Six identical supports hold the upper plate of a robot's base above its equipment plate.

- The plates' facing surfaces are 86 mm apart.
- Below, an M6 stud stands 12 mm out of the equipment plate. The support is tightened on it before the upper plate goes on.
- Above, an M6 screw enters 10 to 12 mm.
- Load on each: up to 150 N pressing, or 30 N pulling.
- At the tightest place a neighbour's mounting ear begins 10 mm from the support's axis.
- A fitter tightens it with hand tools, among wiring, with no room to swing a spanner at its foot.
- Indoors and dry. Yearly need: 3,600.

The load is small, so threads and handling shape this post. It is turned from 16 mm aluminium bar, faced to 86 mm and tapped M6 at both ends. The 8 mm radius keeps 2 mm clear of the nearest ear and leaves a broad shoulder on each plate.

Both threads are 15 mm deep, so the 12 mm stud and the screws never reach the bottom before they clamp. The two ends are alike, and the post cannot be fitted upside down.

A 4.2 mm cross hole at mid-height takes a 4 mm bar for tightening, well above the crowded foot. It leaves about 134 mm² of section, and 150 N gives 1.1 MPa there. Short chamfers of 0.5 mm break the end edges.

CAD program (CadQuery, mm):

```python
"""Upper post."""

import cadquery as cq

TAP_DRILL = {3: 2.5, 4: 3.3, 5: 4.2, 6: 5.0}
WALL = 3
CLEARANCE = 25
BOTTOM_T = 4
BOTTOM_Z = CLEARANCE + WALL
FLOOR_Z = BOTTOM_Z + BOTTOM_T
BRIDGE_T = 3
POST_D = 16
POST_THREAD = 15
UPPER_Z = 220
ROD_L = 96
ROD_TOP_Z = FLOOR_Z + ROD_L
EQUIPMENT_T = 3
EQUIPMENT_Z = ROD_TOP_Z + BRIDGE_T
TIER_Z = EQUIPMENT_Z + EQUIPMENT_T


def tapped(part, places, d, depth):
    """Blind threads in the part, each into the middle of its face, drilled three pitches deeper."""
    for place in places:
        part = part.faces(place).workplane().hole(d, depth)
        part = part.faces(place).workplane().hole(TAP_DRILL[d], drilled_depth(d, depth))
    return part


def drilled_depth(d, depth):
    return depth + 3 * (d - TAP_DRILL[d])


UPPER_POST_L = UPPER_Z - TIER_Z
LEAD_IN = 0.5
TOMMY_D = 4.2

post = cq.Workplane("XY").circle(POST_D / 2).extrude(UPPER_POST_L)
post = post.edges("%CIRCLE").chamfer(LEAD_IN)
post = tapped(post, ["<Z", ">Z"], 6, POST_THREAD)

# for the bar that tightens it on its stud
tommy_hole = (
    cq.Workplane("XZ", origin=(0, 0, UPPER_POST_L / 2))
    .circle(TOMMY_D / 2)
    .extrude(POST_D, both=True)
)

result = post.cut(tommy_hole)
```
